This cover closes the gear train of a 40 x 20 mm servo and also hangs the servo in a helicopter frame, by four 4.4 mm holes on 48.8 x 10 mm whose rubber mounts keep 1.5 mm of air under tabs at 28.6 mm. All heights are above the servo's base. It meets the case at 23.5 mm, where two pegs enter it, 4.5 mm high and 1.65 mm thick with crush ribs out to 1.8 mm, 16.4 mm apart across the case and 15.1 mm along it from the output axis, and takes four 2 mm thread-forming screws on 35 x 15 mm that end at 29.7 mm. It seats the output's 13 x 3.5 mm bearing at 32.2 mm, with up to 426 N sideways, and 3.6 x 1.8 mm bushes at 32.1 mm, 10.8 and 20.4 mm from the output axis, itself 10 mm from one end; the nearer pin ends at 35.5 mm. Gears up to 17.1 mm across turn below, and the horn turns at 39.2 mm. The yearly need is 20,000, for outdoor use.

The bearing load should reach the frame without crossing a joint, so tabs and bearing seat are one moulding in PA6-GF30. The tabs are 2.2 mm thick, with a 1.2 mm rib on top and fillets of 0.8 mm above and 1.4 mm below; the lower one still fits the air gap.

Walls are about 1.15 mm, their outsides drafted 0.5 degrees both ways from the tabs, where the mould parts. That leaves about 0.25 mm beside the largest gear. The bearing's housing is tied to the side walls by a 1 mm web, and its seat is 0.03 mm tight. The shoulder above touches only the outer 0.5 mm of the bearing, so the inner ring turns free. A coned boss covers this relief and ends at 38.9 mm, 0.3 mm under the horn.

The nearer pin ends above the general ceiling, so a small pip on the roof keeps 1 mm of resin over its hole. Screw pilots are 1.6 mm wide and 8.5 mm deep, 2.3 mm past the screw tips.

CAD program (CadQuery, mm):

```python
"""Top cover."""

import math
import cadquery as cq

case_l, case_w, case_h = 40, 20, 36.6
corner_r, wall, draft = 1.2, 1.15, 0.5
upper_seam = 23.5
seam_chamfer = 0.2
peg_x = -5.1
peg_pitch = 16.4
peg_d = 1.8
peg_h = 4.5
peg_tip_h = 2
socket_boss_d, socket_depth = 3.2, 9.5
screw_pitch_x, screw_pitch_y = 35, 15
screw_hole_d = 2.2
pilot_d, pilot_depth = 1.6, 8.5
cover_pad_r = 1.8
lead_in = 0.3
resin_press = 0.03
shift, pressure_angle = 0.4, 20
# Module, count and profile shift
motor_teeth, first_wheel_teeth = (0.3, 13, shift), (0.3, 51, -shift)
third_pinion_teeth, output_teeth = (0.5, 10, 0.5), (0.5, 32, 0.16)


def centres(pinion, wheel):
    """The centre distance of two gears with their profile shifts."""
    module, pinion_count, pinion_shift = pinion
    _, wheel_count, wheel_shift = wheel
    alpha, count = math.radians(pressure_angle), pinion_count + wheel_count
    involute, working = math.tan(alpha) - alpha + 2 * math.tan(alpha) * (pinion_shift + wheel_shift) / count, alpha
    for _ in range(6):
        working -= (math.tan(working) - working - involute) / math.tan(working) ** 2
    return round(module * count / 2 * math.cos(alpha) / math.cos(working), 2)


output_x = 10
centre_x = output_x - centres(third_pinion_teeth, output_teeth)
motor_x = centre_x - centres(motor_teeth, first_wheel_teeth)
shoulder_z, shoulder_r, crest_r = 36.2, 0.6, 4
slope_x, slope_end_z = -1.5, 33.1
bevel_x, bevel_end_z = 16.3, 34
pad_w, pad_r, pad_foot_z, pad_flare, pad_edge_r = 17.2, 0.8, 33.4, 0.45, 0.25
label_pad_x, label_pad_foot_x = (-13.9, -1.3), (-15.6, -1)
boss_pad_x, boss_pad_foot_x = (-0.1, 17.6), (-0.4, 19.2)
pip_r, channel_r = 1.9, 3
boss_foot_d, boss_top_d, boss_h, boss_r, shaft_hole_d = 13.3, 9.7, 2.3, 0.5, 6.3
label_l = 10.6
label_w = 15.6
label_r = 0.5
label_x, label_sink, label_margin = -7.9, 0.1, 0.1
tab_span, tab_w, tab_t, tab_z, tab_r = 54.6, 17.6, 2.2, 28.6, 0.6
tab_fillet_above, tab_fillet_below = 0.8, 1.4
rib_l, rib_w, rib_h, rib_root_r = 4.9, 1.5, 1.2, 0.45
mount_pitch_x, mount_pitch_y, mount_d, mount_gap = 48.8, 10, 4.4, 2.8  # standard-size servo bay, for rubber mounts
ceiling_z, boss_core_z, boss_tie_w = 35.1, 37.8, 4
deck_top = 21.4
web_t = 1
pin_d = 2
centre_pin_l = 15.8
bush_d = 3.6
bush_l = 1.8
bush_boss_d = 5.6
bush_proud = 0.1
bush_press = 0.04
lower_bush_z = deck_top + bush_proud - bush_l
upper_bush_z = 32.1
upper_bearing = (6, 13, 3.5)
upper_bearing_z = upper_bush_z + bush_proud
relief_step = 0.5


def level(z):
    return cq.Workplane("XY", origin=(0, 0, z))


def turned(corners, x, y=0):
    """A round piece on an upright axis, from its radii and heights."""
    return cq.Workplane("XZ", origin=(x, y, 0)).polyline(corners).close().revolve(360, (0, 0, 0), (0, 1, 0))


def span(xs, width, radius):
    """A rounded rectangle from one x to another."""
    return (
        cq.Sketch()
        .push([(sum(xs) / 2, 0)])
        .rect(xs[1] - xs[0], width)
        .reset()
        .vertices()
        .fillet(radius)
        .reset()
    )


def raised(foot_z, foot, top_z, top):
    """A pad with sloping sides between two outlines."""
    return (
        cq.Workplane("XY")
        .placeSketch(foot.moved(cq.Location((0, 0, foot_z))), top.moved(cq.Location((0, 0, top_z))))
        .loft()
    )


def room_outline(pad):
    """The inside of the case walls at a seam, closed round the case screws."""
    return (
        cq.Sketch()
        .rect(case_l - 2 * wall, case_w - 2 * wall)
        .rarray(screw_pitch_x + 6, screw_pitch_y + 6, 2, 2)
        .rect(6 + 2 * pad, 6 + 2 * pad, mode="s")
        .reset()
        .vertices(cq.selectors.BoxSelector((-screw_pitch_x / 2, -screw_pitch_y / 2, -1), (screw_pitch_x / 2, screw_pitch_y / 2, 1)))
        .fillet(pad)
        .reset()
    )


def roof_line(drop=0):
    """All that lies above the cover's shoulders, seen from the side."""
    ends = case_l / 2 + 1
    slope = (shoulder_z - slope_end_z) / (case_l / 2 + slope_x)
    bevel = (shoulder_z - bevel_end_z) / (case_l / 2 - bevel_x)
    corners = [(-ends, slope_end_z - slope), (slope_x, shoulder_z), (bevel_x - drop / 3, shoulder_z), (ends - drop / 3, bevel_end_z - bevel), (ends, 2 * case_h), (-ends, 2 * case_h)]
    return cq.Workplane("XZ").polyline([(x, z - drop) for x, z in corners]).close().extrude(case_w, both=True)


def bush_seat(floor_z, mouth_z):
    way = math.copysign(1, mouth_z - floor_z)
    r = (bush_d - bush_press) / 2
    return [(0, floor_z), (r, floor_z), (r, mouth_z - way * 0.2), (r + 0.15, mouth_z), (0, mouth_z)]


def make_cover_room():
    """The hollow of the top cover, with its bosses left standing."""
    room = (
        level(upper_seam)
        .placeSketch(room_outline(cover_pad_r))
        .extrude(case_h - upper_seam, taper=draft)
        .cut(roof_line(shoulder_z - ceiling_z))
    )
    # Hollow under the label pad
    room = room.union(raised(
        pad_foot_z - 1.4, span((label_pad_foot_x[0] + 0.6, slope_x), pad_w - 1.6, pad_r),
        ceiling_z, span((label_pad_x[0] + 0.5, slope_x), pad_w - 2.2, pad_r),
    ))
    # Bosses for the bushes and the bearing, tied to each other and to the walls
    bosses = (
        cq.Sketch()
        .push([(centre_x, 0), (motor_x, 0)])
        .circle(bush_boss_d / 2)
        .push([(motor_x - bush_boss_d / 2, 0), (centre_x + bush_boss_d / 2, 0)])
        .rect(bush_boss_d / 2, boss_tie_w)
        .push([(motor_x - bush_boss_d / 2 + case_l / 2, 0)])
        .rect(case_l, web_t)
        .push([(output_x, 0)])
        .circle(upper_bearing[1] / 2 + wall)
        .rect(web_t, case_w)
        .reset()
        .clean()
    )
    room = room.cut(level(upper_bearing_z).placeSketch(bosses).extrude(case_h - upper_bearing_z))
    # Bosses for the pegs' sockets
    return room.cut(
        level(upper_seam)
        .pushPoints([(peg_x, -peg_pitch / 2), (peg_x, peg_pitch / 2)])
        .circle(socket_boss_d / 2)
        .extrude(case_h - upper_seam, taper=-draft)
    )


def make_tabs():
    """Both mounting tabs as one bar, with their ribs and their blends to the end walls."""
    tab_top, root_x = tab_z + tab_t, case_l / 2 - 0.06
    outline = (
        span((-tab_span / 2, tab_span / 2), tab_w, tab_r)
        .rarray(mount_pitch_x, mount_pitch_y, 2, 2)
        .circle(mount_d / 2, mode="s")
        .reset()
        .rarray(tab_span, mount_pitch_y, 2, 2)
        .rect(tab_span - mount_pitch_x, mount_gap, mode="s")
        .reset()
    )
    tabs = level(tab_z).placeSketch(outline).extrude(tab_t)
    tabs = tabs.union(level(tab_top).slot2D(case_l + 2 * rib_l, rib_w).extrude(rib_h))
    for z, r, way, width in ((tab_top, tab_fillet_above, 1, tab_w), (tab_z, tab_fillet_below, -1, tab_w), (tab_top + rib_h, rib_root_r, 1, rib_w)):
        tip_x, mid = root_x + r, r * (1 - math.sqrt(0.5))
        tabs = tabs.union(
            cq.Workplane("XZ")
            .moveTo(-tip_x, z)
            .lineTo(tip_x, z)
            .threePointArc((root_x + mid, z + way * mid), (root_x, z + way * r))
            .lineTo(-root_x, z + way * r)
            .threePointArc((-root_x - mid, z + way * mid), (-tip_x, z))
            .close()
            .extrude(width / 2, both=True)
        )
    return tabs


def make_top_cover():
    tab_top, seat_r, seat_top = tab_z + tab_t, (upper_bearing[1] - resin_press) / 2, upper_bearing_z + upper_bearing[2]
    # Shell, drafted both ways from the tabs
    waist = span((-case_l / 2, case_l / 2), case_w, corner_r)
    cover = (
        level(tab_z)
        .placeSketch(waist)
        .extrude(case_h - tab_z, taper=draft)
        .union(level(tab_z).placeSketch(waist).extrude(upper_seam - tab_z, taper=draft))
        .cut(roof_line())
    )
    cover = cover.edges("|Y and >Z").fillet(crest_r)
    cover = (
        cover.edges()
        .filter(lambda e: e.BoundingBox().zmin > tab_top and (abs(e.Center().y) > 1 or abs(e.Center().x) > case_l / 2 - 1))
        .fillet(shoulder_r)
    )
    cover = cover.faces("<Z").edges().chamfer(seam_chamfer)
    # Pads for the label and round the boss, with the channel and pip between them
    for top, foot in ((label_pad_x, label_pad_foot_x), (boss_pad_x, boss_pad_foot_x)):
        cover = cover.union(raised(pad_foot_z, span(foot, pad_w + 2 * pad_flare, pad_r), case_h, span(top, pad_w, pad_r)))
    channel = (
        cq.Sketch()
        .push([(centre_x, 0)])
        .circle(channel_r)
        .push([(label_pad_foot_x[1] - case_w / 2, 0)])
        .rect(case_w, case_w, mode="s")
        .reset()
    )
    cover = cover.cut(level(shoulder_z).placeSketch(channel).extrude(1))
    cover = cover.union(level(ceiling_z).center(centre_x, 0).circle(pip_r).extrude(case_h - ceiling_z))
    cover = cover.edges(">Z").fillet(pad_edge_r)
    label_half = label_l / 2 + label_margin
    label = span((label_x - label_half, label_x + label_half), label_w + 2 * label_margin, label_r - label_margin)
    cover = cover.cut(level(case_h).placeSketch(label).extrude(-label_sink))
    boss = cq.Solid.makeCone(boss_foot_d / 2, boss_top_d / 2, boss_h, cq.Vector(output_x, 0, case_h))
    cover = cover.union(cq.Workplane(obj=boss))
    cover = cover.edges(">Z").fillet(boss_r)
    cover = cover.union(make_tabs())
    # Inside
    cover = cover.cut(make_cover_room())
    relief_r, hole_r = seat_r - relief_step, shaft_hole_d / 2
    seat = [(0, upper_bearing_z), (seat_r + 0.2, upper_bearing_z), (seat_r, upper_bearing_z + lead_in), (seat_r, seat_top), (relief_r, seat_top),
            (hole_r + web_t, boss_core_z), (hole_r + lead_in, boss_core_z), (hole_r, boss_core_z + lead_in), (hole_r, case_h + boss_h), (0, case_h + boss_h)]
    cover = cover.cut(turned(seat, output_x))
    # The centre pin passes right through its bush; the second pin ends under a shoulder
    for x, core_r, core_top in ((centre_x, pin_d / 2 + 0.1, lower_bush_z + centre_pin_l + 0.1), (motor_x, pin_d / 2 - 0.3, ceiling_z)):
        cover = cover.cut(turned(bush_seat(upper_bush_z + bush_l, upper_bearing_z), x))
        cover = cover.cut(level(upper_bearing_z).center(x, 0).circle(core_r).extrude(core_top - upper_bearing_z))
    socket_r, land_z = peg_d / 2, upper_seam + peg_h - peg_tip_h
    socket = [(0, upper_seam), (socket_r + 0.15, upper_seam), (socket_r, upper_seam + lead_in), (socket_r, land_z),
              (socket_r - 0.1, upper_seam + socket_depth), (0, upper_seam + socket_depth)]
    for y in (-peg_pitch / 2, peg_pitch / 2):
        cover = cover.cut(turned(socket, peg_x, y))
    pilot = [(0, upper_seam), (screw_hole_d / 2, upper_seam), (pilot_d / 2, upper_seam + 2 * lead_in),
             (pilot_d / 2, upper_seam + pilot_depth), (0, upper_seam + pilot_depth)]
    for x in (-screw_pitch_x / 2, screw_pitch_x / 2):
        for y in (-screw_pitch_y / 2, screw_pitch_y / 2):
            cover = cover.cut(turned(pilot, x, y))
    return cover


result = make_top_cover()
```
